- Carries a drone's rotor and propeller in two bearings: 373 N upward and 11 N m of tilting, at 3,700 rpm. Drive torque goes from cap to hub and doesn't run along it.
- Datum: the motor's mounting face on the axis, z up.
- Bearings with 17 mm bores at z 5 to 15 and 25 to 35. A wave washer preloads them, so both inner rings must slide.
- A DIN 471 ring for 17 mm, with a 0.5 mm shim, sits under the lower bearing and takes the thrust. A cover's floor lies at z = 0.
- Rotor cap: bore 18 H7 from z 35.6 to 47.5, with a flat top.
- Propeller hub: underside at z = 50.5, with a recess 24 mm across and 3.3 mm deep. Four M5 screws on a 36 mm circle run through it into the cap.
- A fan cover with a 46.6 mm hole surrounds the joint.

Tilting is the load that shapes this part. A press fit 10 mm long would have to hold 11 N m alone, so the shaft has a flange, 45.6 mm across and 3 mm thick, that the four screws clamp between hub and cap. It clears the fan cover by 0.5 mm and has 5.5 mm holes for the screws.

The journal is 16.99 mm, so the rings slide. Above it a short taper leads into the 18.03 mm press seat. A 23.96 mm spigot centres the hub. The groove, 16.2 mm across, holds the retaining ring at z = 3.5. Thrust presses on its shoulder with 373 N / 20.6 mm² = 18 MPa.

A 9 mm bore saves weight, and tilting still gives only 11 N m / 444 mm³ = 25 MPa. The shaft is turned from 42CrMo4 and hardened. Journal, seat, spigot and flange are ground in one holding, so they run true together.

The model, in CadQuery:

```python
"""Shaft."""

from math import cos, radians, sin
import cadquery as cq

CLEAR = {2.5: 2.9, 3: 3.4, 4: 4.5, 5: 5.5, 6: 6.6}
BEARING_BORE = 17
BEARING_Z = (5, 25)
JOURNAL_D = BEARING_BORE - 0.01   # the inner rings slide on it, so that the wave washer preloads both bearings
SHAFT_END, SHAFT_BORE, SHAFT_SEAT, FLANGE_D, FLANGE_Z, SHAFT_HEAD_D, SHAFT_TOP = 1.5, 9, 18, 45.6, 47.5, 24, 53.5
SHIM_T, CLIP_T, CLIP_GROOVE_D, CLIP_GROOVE_W = 0.5, 1, 16.2, 1.1   # groove to DIN 471 for 17 mm
CAP_NOSE_Z = 35.6
HUB_SEAT = 50.5
SHAFT_PRESS = 0.03
PROP_SCREW_R, PROP_SCREW_ANGLES = 18, (45, 135, 225, 315)


def polar(r, angles):
    return [(r * cos(radians(a)), r * sin(radians(a))) for a in angles]


CLIP_Z = BEARING_Z[0] - SHIM_T - CLIP_T
SHAFT_LEAD = (CAP_NOSE_Z + 0.2, CAP_NOSE_Z + 1.7)
SPIGOT_D = SHAFT_HEAD_D - 0.04

journal, seat, head, bore, groove = JOURNAL_D / 2, (SHAFT_SEAT + SHAFT_PRESS) / 2, SPIGOT_D / 2, SHAFT_BORE / 2, CLIP_GROOVE_D / 2
shaft = (
    cq.Workplane("XZ")
    .polyline([
        (bore, SHAFT_END), (journal - 0.5, SHAFT_END), (journal, SHAFT_END + 0.5), (journal, CLIP_Z), (groove, CLIP_Z), (groove, CLIP_Z + CLIP_GROOVE_W),
        (journal, CLIP_Z + CLIP_GROOVE_W), (journal, SHAFT_LEAD[0]), (seat, SHAFT_LEAD[1]), (seat, FLANGE_Z), (FLANGE_D / 2, FLANGE_Z), (FLANGE_D / 2, HUB_SEAT),
        (head, HUB_SEAT), (head, SHAFT_TOP - 0.6), (head - 0.6, SHAFT_TOP), (bore, SHAFT_TOP),
    ])
    .close()
    .revolve(360, (0, 0), (0, 1))
)
screw_holes = (
    cq.Workplane("XY", origin=(0, 0, FLANGE_Z - 1))
    .pushPoints(polar(PROP_SCREW_R, PROP_SCREW_ANGLES))
    .circle(CLEAR[5] / 2)
    .extrude(HUB_SEAT - FLANGE_Z + 2)
)

result = shaft.cut(screw_holes)
```
